- Soft foot near each end of a drone's two skids, for landing on grass, gravel or a car park.
- Fits a 10 mm carbon tube. Datum: the tube's end.
- The next part on the tube starts 112 mm in from the end. Outward there is 15 mm free.
- Load: 30 N pressing up from the ground in a 4 g landing.
- It must stay on by itself and be replaceable by hand.
- It should also cover the tube's sharp cut end.
- 8,000 a year, at very little weight.

Foam gives the cushion for almost no weight, and EVA of about 40 Shore C still grips. The bore is 8.5 mm, so it stretches by 18% over the 10 mm tube and holds without glue; a worn sleeve pulls off by hand.

The outside is 21 mm, which leaves around 5.5 mm of foam under the tube to squash. At 52 mm long it spreads the 30 N, and it is pushed on until it stands 3 mm past the tube's end, so the cut edge never meets the ground. The rims are rounded by 1 mm. Three grooves, 1.4 mm deep and 13 mm apart, run round the outside.

It is pressed in a split mould round a mandrel. Both ends are alike, so one mould serves every position.

CAD program (FreeCAD, mm):

```python
"""Sleeve, along z about its middle; the tube's end lies 23 mm from there, toward either end."""

import FreeCAD as App
import Part
from FreeCAD import Vector

SLEEVE_D, SLEEVE_L, SLEEVE_BORE = 21, 52, 8.5  # EVA foam of 40 Shore C, stretched over the skid
GROOVE_W, GROOVE_PITCH = 2.8, 13

sleeve = Part.makeCylinder(SLEEVE_D / 2, SLEEVE_L, Vector(0, 0, -SLEEVE_L / 2))
sleeve = sleeve.makeFillet(1, [e for e in sleeve.Edges if isinstance(e.Curve, Part.Circle)])

bore = Part.makeCylinder(SLEEVE_BORE / 2, SLEEVE_L + 2, Vector(0, 0, -SLEEVE_L / 2 - 1))
sleeve = sleeve.cut(bore)

for i in (-1, 0, 1):
    groove = Part.makeTorus(SLEEVE_D / 2, GROOVE_W / 2, Vector(0, 0, i * GROOVE_PITCH))
    sleeve = sleeve.cut(groove)

result = sleeve
Part.show(result)
```
